Close to the floor, a robot's wheel brake needs protection from dust and knocks. Heights are along the axle, from the brake's foot.

- The brake is 84 mm across and 44 mm high. Its end has three M4 threads, 10 mm deep, evenly spaced on a 72 mm circle.
- The flange below has a rim 91.7 mm across, up to 2 mm high. Outside the rim its face lies at -1 mm.
- A 5 mm cable leaves the brake sideways at 28 mm, midway between two of the threads, through a rubber bush, which needs an 8 mm hole.
- The brake gives off up to 20 W while held open.
- The unit swivels with the wheel, and so does its steering motor, whose socket comes within 57 mm of the axle's middle: keep within 90 mm of height and 110 mm across.
- It comes off for brake checks.
- Yearly need: 240.

A cover that touched both the brake's end and the flange would seat on only one of them, and nobody could say which. So the floor rests on the brake's end, and the mouth stops 0.2 mm short of the flange while it laps over the rim with 0.15 mm to each side. That keeps out dust without a second seat.

It is a plain cup turned from 6061-T6: 100 mm outside, 92 mm inside and 50.8 mm long. Aluminium pressed against the brake's end also carries its heat away.

The floor is 6 mm thick, so three M4 screws sit in it countersunk and nothing stands out to catch. The 4 mm wall suits the cable's bush and takes knocks. The bush's slot is the only opening in the wall.

That slot is 8 mm wide and runs down to the mouth, so the cover slides on, and off for brake checks, while the cable stays where it is. A closed hole would kink the 5 mm cable, which would have to turn into the gap between brake and wall. Even with the cover pushed to one side that gap is only 8 mm, which leaves the bend an inside radius of 3 mm where such a cable needs about 20 mm.

Below the bush the open slot would let dust in. The bush's designer is therefore asked for a rubber tail that fills it: 8.2 mm wide, 4 mm thick and reaching 28.8 mm below the bush's middle, with a lip outside, 12 mm wide and 3 mm thick, so that it can't be pushed in. Bush and tail stay on the cable when the cover comes off.

The model, in FreeCAD:

```python
"""Brake cover. z runs along the axle from the wheel's middle; the brake's foot is at z = 72."""

import math
import FreeCAD as App
import Part
from FreeCAD import Vector


def ring(diameter, count, start=0.0, centre=(0, 0)):
    """Evenly spaced spots on a bolt circle."""
    return [polar(diameter / 2, start + 360 * k / count, centre) for k in range(count)]


def polar(radius, angle, centre=(0, 0)):
    return (centre[0] + radius * math.cos(math.radians(angle)), centre[1] + radius * math.sin(math.radians(angle)))


CLEARANCE = {3: 3.4, 4: 4.5, 5: 5.5, 6: 6.6, 8: 9, 10: 11, 12: 13.5, 16: 17.5}
COUNTERSINK = 2.24  # ISO 10642 head, in screw diameters
LEAD_IN = 0.5
BRAKE_FACE = 72
BRAKE_END = 116
COVER_D = 100
COVER_END = 122
BRAKE_PILOT_D = 92
COVER_HOLES = ring(72, 3, 30)


def countersink(shape, z, spots, size, depth):
    """Countersunk screw holes, down from a level face at z; spots are x, y."""
    head = COUNTERSINK * size / 2
    sink = head - size / 2
    for x, y in spots:
        shape = shape.cut(Part.makeCylinder(CLEARANCE[size] / 2, depth, Vector(x, y, z - depth)))
        shape = shape.cut(Part.makeCone(size / 2, head, sink, Vector(x, y, z - sink)))
    return shape


BRAKE_LEAD_Z = 100

# half section, turned about the axle
inner = BRAKE_PILOT_D / 2
outer = COVER_D / 2
mouth = BRAKE_FACE - 0.8
edge = 2.5
section = Part.Face(Part.makePolygon([
    Vector(inner, 0, mouth + LEAD_IN),
    Vector(inner + LEAD_IN, 0, mouth),
    Vector(outer, 0, mouth),
    Vector(outer, 0, COVER_END - edge),
    Vector(outer - edge, 0, COVER_END),
    Vector(0, 0, COVER_END),
    Vector(0, 0, BRAKE_END),
    Vector(inner, 0, BRAKE_END),
    Vector(inner, 0, mouth + LEAD_IN),
]))
cover = section.revolve(Vector(0, 0, 0), Vector(0, 0, 1), 360)

cover = countersink(cover, COVER_END, COVER_HOLES, 4, COVER_END - BRAKE_END)

# cable way, open at the mouth: the cover slides on past the cable
r = 8 / 2
low = BRAKE_FACE - 10
a = Vector(-r, 0, low)
b = Vector(r, 0, low)
c = Vector(r, 0, BRAKE_LEAD_Z)
d = Vector(-r, 0, BRAKE_LEAD_Z)
slot = Part.Wire([
    Part.LineSegment(a, b).toShape(),
    Part.LineSegment(b, c).toShape(),
    Part.Arc(c, Vector(0, 0, BRAKE_LEAD_Z + r), d).toShape(),
    Part.LineSegment(d, a).toShape(),
])
cover = cover.cut(Part.Face(slot).extrude(Vector(0, COVER_D, 0)))

result = cover
Part.show(result)
```
